A microphone head weighing 1.1 kg tilts between the two arms of this fork, 45 degrees forward and 90 back, and its lower end sweeps a radius of 53 mm about the pivot. The arms bear inward on friction washers whose faces are 72 mm apart, turn on 6 mm studs, and are clamped from outside by 19 mm washers with 260 N; a 3 mm pin on each side of the head, 6.5 mm from the axis and straight above it when upright, must be stopped at both ends of the swing. Below, the fork sits on a 26 mm round socket with two M4 holes 15 mm apart, whose screw heads are 3.1 mm high. The head may be pushed with 50 N, 115 mm above the pivot; 3,000 a year.

One steel strip, laser cut and bent to a U, does the whole job without a die of its own. It is 20 mm wide and 2.5 mm thick, with an inside bend radius of 4 mm, 1.6 times the thickness, so that S355 doesn't crack.

The arms are drawn as they stand free, each leaning 0.4 degrees outward from its bend. Upright arms would be 72 mm apart inside. That is just the width over the friction washers, so they would leave the head no room to go in, and paint takes a little more. Leaning, each arm stands about 0.4 mm clear of its washer at the pivot, and the clamping draws it in, which takes under 40 N of the 260.

The pivot is 63 mm above the underside. The screw heads then lie 57.4 mm below the axis, about 4 mm clear of the sweeping head.

The push turns the floor with at most 50 x 0.178 / 2 = 4.45 N m on each side, about 116 MPa of shear in the strip. S235 would be near yield, hence S355.

Each arm has a 6.3 mm hole for the stud and round it a curved slot 3.5 mm wide. The slot's ends stop the pin at exactly 45 and 90 degrees. About 1.6 mm of metal remains between hole and slot, and 1.75 mm outside it. The arms end in a full round.

CAD program (CadQuery, mm):

```python
"""Yoke."""

from math import cos, degrees, radians, sin
import cadquery as cq

CLEAR = {2: 2.4, 3: 3.4, 4: 4.5}
SOCKET_SCREW_X = 7.5
YOKE_T, YOKE_W, YOKE_H, YOKE_R = 2.5, 20, 63, 4
YOKE_OPEN = 0.4  # degrees: each free arm leans out so far, to let the head in; the clamping draws it upright
TILT_RANGE = (-45, 90)  # from upright
PIN_D = 3
PIN_RADIUS = 6.5
PIN_PLAY = 0.5
STUD_D = 6
PIVOT_PLAY = 0.3
DISC_T = 1.5
HEAD_W = 66
PAD_H = 1.5
PAD_X = HEAD_W / 2 + PAD_H
ARM_X = PAD_X + DISC_T
WASHER_X = ARM_X + YOKE_T


def channel(width, height, thickness, radius):
    """Strip bent to a U that opens upward, its arms leaning out; outside sizes (width at the bends), inside radius."""
    slope = sin(radians(YOKE_OPEN)) / cos(radians(YOKE_OPEN))

    def filled(inset):
        """The U's outline as a solid, so much inside its outer face."""
        bend = radius + thickness - inset
        foot = width / 2 - inset - bend * slope
        top = foot + height * slope
        return (
            cq.Workplane("XZ", origin=(0, YOKE_W / 2, 0))
            .polyline([(-foot, inset), (foot, inset), (top, height + inset), (-top, height + inset)])
            .close()
            .extrude(YOKE_W)
            .edges("|Y and <Z")
            .fillet(bend)
        )

    return filled(0).cut(filled(thickness))


def pivot_holes():
    """The journal's hole, and the slot whose ends stop the tilt."""
    slack = degrees(PIN_PLAY / 2 / PIN_RADIUS)
    first, last = TILT_RANGE[0] + slack, TILT_RANGE[1] - slack
    inner = PIN_RADIUS - (PIN_D + PIN_PLAY) / 2
    outer = PIN_RADIUS + (PIN_D + PIN_PLAY) / 2

    def at(radius, tilt):
        return radius * sin(radians(tilt)), radius * cos(radians(tilt))

    middle = (first + last) / 2
    return (
        cq.Workplane("YZ", origin=(0, 0, YOKE_H))
        .circle((STUD_D + PIVOT_PLAY) / 2)
        .moveTo(*at(outer, last))
        .threePointArc(at(outer, middle), at(outer, first))
        .tangentArcPoint(at(inner, first), relative=False)
        .threePointArc(at(inner, middle), at(inner, last))
        .tangentArcPoint(at(outer, last), relative=False)
        .close()
        .extrude(HEAD_W, both=True)
    )


side = (
    cq.Workplane("YZ")
    .moveTo(-YOKE_W / 2, 0)
    .lineTo(YOKE_W / 2, 0)
    .lineTo(YOKE_W / 2, YOKE_H)
    .threePointArc((0, YOKE_H + YOKE_W / 2), (-YOKE_W / 2, YOKE_H))
    .close()
    .extrude(HEAD_W, both=True)
)

result = (
    channel(2 * WASHER_X, YOKE_H + YOKE_W, YOKE_T, YOKE_R)
    .intersect(side)
    .cut(pivot_holes())
    .faces("<Z")
    .workplane(origin=(0, 0, 0))
    .rarray(2 * SOCKET_SCREW_X, 1, 2, 1)
    .hole(CLEAR[4])
)
```
